A ring-shaped camera gimbal rolls on pairs of small rollers. Each pair shares one axle, fixed at both ends. From the axle's middle, the rollers' ball bearings (4 × 9 × 4 mm) are centred 16 mm out on each side. The inner faces of the two guide plates are 24 mm out. The plates are 2 mm thick with 4.1 mm openings. A loose spacer fills the room between bearing and plate, and an M4 lock nut, 5 mm high, closes each end from outside.

Some plate openings are slots, and the axle is set in them while its nuts are tightened. It must not turn with the nuts, and only its middle can be reached then. A hard landing puts about 17 N on each bearing. Dry outdoor use; 240 a year.

Both bearings need a shoulder to locate them, so the axle is turned with a thick middle: 5.5 mm across and 28 long. Each shoulder, 14 mm from the centre, touches only the bearing's inner ring. Nut, plate, spacer and inner ring are then clamped in one stack, and the rollers stay free.

The ends are 3.98 mm, a sliding fit in the bearings, with an M4 thread for the nut. They reach 32 mm from the middle, 1 mm beyond the nuts.

Lock nuts would spin a round axle. A 2.5 mm cross hole in the thick middle takes a tommy bar that holds it.

Load is light. With 17 N on a bearing 8 mm from the plate, bending is 17 × 8 / 3.0 = 45 MPa even at the thread's 3.1 mm root. I choose 303 stainless because it turns easily and needs no coating on the bearing seats.

CAD program (build123d, mm):

```python
"""Roller axle."""

from build123d import *

PLATE = 2
RING_Y = 15
ROLLER_BEARING = (4, 5.6, 5.9, 9, 4)
AXLE_D = 5.5
AXLE_END = 32
AXLE_PLAY = 0.02
AXLE_TOMMY = 2.5
UP = (Align.CENTER, Align.CENTER, Align.MIN)


def half_section(*points):
    """The half section (radius, height) of a turned piece."""
    with BuildSketch(Plane.XZ) as section:
        with BuildLine():
            Polyline(*points, close=True)
        make_face()
    return section.sketch


def aim(at, way):
    """The place whose z axis points that way."""
    return Plane(origin=at, z_dir=way).location


def drill(at, way, d, depth):
    """A hole into the part being built."""
    with Locations(aim(at, way)):
        Cylinder(d / 2, depth, align=UP, mode=Mode.SUBTRACT)


shoulder, r = RING_Y + PLATE / 2 - ROLLER_BEARING[4] / 2, (ROLLER_BEARING[0] - AXLE_PLAY) / 2
end = [(AXLE_D / 2, shoulder), (r, shoulder), (r, AXLE_END - 0.5), (r - 0.5, AXLE_END), (0, AXLE_END)]
with BuildPart() as axle:
    revolve(half_section(*[(x, -z) for x, z in reversed(end)], *end))
    drill((-AXLE_D, 0, 0), (1, 0, 0), AXLE_TOMMY, 2 * AXLE_D)  # a tommy bar holds it against its lock nuts

result = axle.part
```
